We need a foot that bolts the right side of a circuit breaker's cradle to the panel floor. When the breaker is drawn out forward, the rear floor bolt may have to hold down about 150 N (estimated).

Datum: x from the cradle's middle, y from its front edge, z from the floor.

- Side plate: outer face at x = 165, three M6 at y/z 62/23, 93/21 and 302/15.
- Floor: two M10 at x = 181.5, y = 120 and 276. The panel builder drills these, so allow for error in their spacing.
- A shaft bush of 18 mm sticks out of the side plate at 119/23.
- The panel's M8 earth screw sits at 219/33 with a 16 mm washer, which must bear on the side plate itself.

Stay inside x = 215. Indoor use, −5 to 40 °C. Quantity: 3,000 a year.

The foot joins a vertical plate to a horizontal floor, so it is a plain angle: 3.04 mm mild steel, laser-cut, bent once and zinc plated. It runs from y 55 to 311, past all five bolts.

The rear floor bolt stands 15 mm from the middle of the upright leg. Its 150 N makes 2.25 Nm there. If only 30 mm of the length resists, that is 2250 / (30 × 3.04² / 6) = 49 MPa, which is low for mild steel.

The rear floor hole is round, 11 mm, and fixes the position. The front one is a slot with 10 mm between its end centres, so it accepts 5 mm of error either way.

The slot's middle and the panel's front hole are at y = 120, to keep the floor bolt clear of the M6 at 93/21. That M6's hex head, on its plain and spring washers, stands 7.2 mm off the upright and reaches x = 175.2; the M10's head, 17.8 mm across its corners, starts at x = 172.6. At y = 91 the two would overlap by 2.6 mm, and the M10 could neither be put in straight nor turned with a socket. At y = 120 its head stays 7 mm behind the M6's washers, even with the bolt at the slot's front end. The shaft and its bush end at x = 168, level with the upright's outer face, so they don't reach the M10's head either. The side plate's next M6, at 122/87, is some 70 mm above that head, and bolt and socket go in below it.

Two notches open at the upper edge. One, 24 mm wide, leaves 3 mm on either side of the shaft bush. The other leaves 3 mm round the earth screw's washer, so the washer sits on the side plate.

The part in CadQuery (millimetres):

```python
"""Right foot."""

import cadquery as cq

GA11 = 3.04
CLEAR = {3: 3.4, 4: 4.5, 5: 5.5, 6: 6.6, 8: 9}  # clearance holes, ISO 273
SIDE_X = 165
FOOT_X, FOOT_Y0, FOOT_Y1, FOOT_HOLE_X = 194.5, 55, 311, 181.5
FOOT_SCREWS = [(62, 23), (93, 21), (302, 15)]
EARTH_AT = (219, 33)
CROSS_SHAFT = (119, 23)

foot = (
    cq.Workplane("XZ", origin=(0, FOOT_Y0, 0))
    .moveTo(SIDE_X, 31)
    .lineTo(SIDE_X, 2 * GA11)
    .tangentArcPoint((2 * GA11, -2 * GA11))
    .lineTo(FOOT_X, 0)
    .lineTo(FOOT_X, GA11)
    .lineTo(SIDE_X + 2 * GA11, GA11)
    .tangentArcPoint((-GA11, GA11))
    .lineTo(SIDE_X + GA11, 31)
    .close()
    .extrude(FOOT_Y0 - FOOT_Y1)
    .edges("|Z and >X")
    .fillet(4)
)

side = cq.Workplane("YZ", origin=(SIDE_X, 0, 0))
shaft_window = (
    side.center(CROSS_SHAFT[0], CROSS_SHAFT[1] + 5)
    .rect(24, 32)
    .extrude(GA11)
    .edges("|X")
    .fillet(7)
)
earth_slot = side.center(EARTH_AT[0], EARTH_AT[1] + 5).slot2D(10 + 22, 22, 90).extrude(GA11)
screw_holes = side.pushPoints(FOOT_SCREWS).circle(CLEAR[6] / 2).extrude(GA11)

# for M10; the slot lies behind the M6 head at 93/21, which would cover the floor bolt
floor_slot = cq.Workplane("XY").center(FOOT_HOLE_X, 120).slot2D(10 + 11, 11, 90).extrude(GA11)
floor_hole = cq.Workplane("XY").center(FOOT_HOLE_X, 276).circle(11 / 2).extrude(GA11)

result = (
    foot.cut(shaft_window)
    .cut(earth_slot)
    .cut(screw_holes)
    .cut(floor_slot)
    .cut(floor_hole)
)
```
